The robot's plastic skirt has to be held to its base plate at four places near the hem, and must come off again for service. Design the link used at each place.

The datum is the corner where the skirt's inside face meets the level of the plate's top. The plate itself ends short of the skirt, by about 6 mm at the two front places and 10 mm at the two side ones. The skirt is 2.7 mm ABS, upright there, and curved to a radius of about 240 mm or more. Nothing may show on its outside. The plate is 6 mm aluminium with a 6.6 mm hole, 22 mm in from the skirt. An M5 bolt goes up through it, and only the bolt's head can be reached, from under the hem.

A knock of 200 N on the hem is shared by the four links, 50 N each. Mop water gets in. Yearly need: 800.

A small angle does this: 2 mm S235, laser cut, bent once and zinc plated. The upright leg is glued to the skirt, so no screw shows outside. It is 50 mm high and 20 mm wide, with about 920 mm² of flat for the glue.

The width is kept small because the skirt is curved. Across 20 mm the wall bows about 0.2 mm, which glue fills; across 40 mm it would be 0.8 mm.

The foot is 32 mm long. Its 6.4 mm hole, 22 mm from the heel, takes a pressed-in M5 nut, since nobody can hold a loose one inside.

A 50 N knock at the middle of the leg gives 1.25 N m. Beside the hole only 13.6 mm of width is left, and the stress there is 138 N/mm² against 235.

The part in CadQuery (millimetres):

```python
"""Skirt tab."""

import cadquery as cq

TAB = (20, 32, 50, 2)
TAB_HOLE = 22

width, foot, height, t = TAB

# An angle whose heel is the origin: its foot runs along y, its leg up.
result = (
    cq.Workplane("YZ")
    .polyline([(0, 0), (foot, 0), (foot, t), (t, t), (t, height), (0, height)])
    .close()
    .extrude(width / 2, both=True)
    # a square bend; the inner radius is t
    .edges(cq.selectors.NearestToPointSelector((0, t, t)))
    .fillet(t)
    .edges("|X and <Y and <Z")
    .fillet(2 * t)
    .copyWorkplane(cq.Workplane("XY", origin=(0, TAB_HOLE, t)))
    .hole(6.4)
)
```
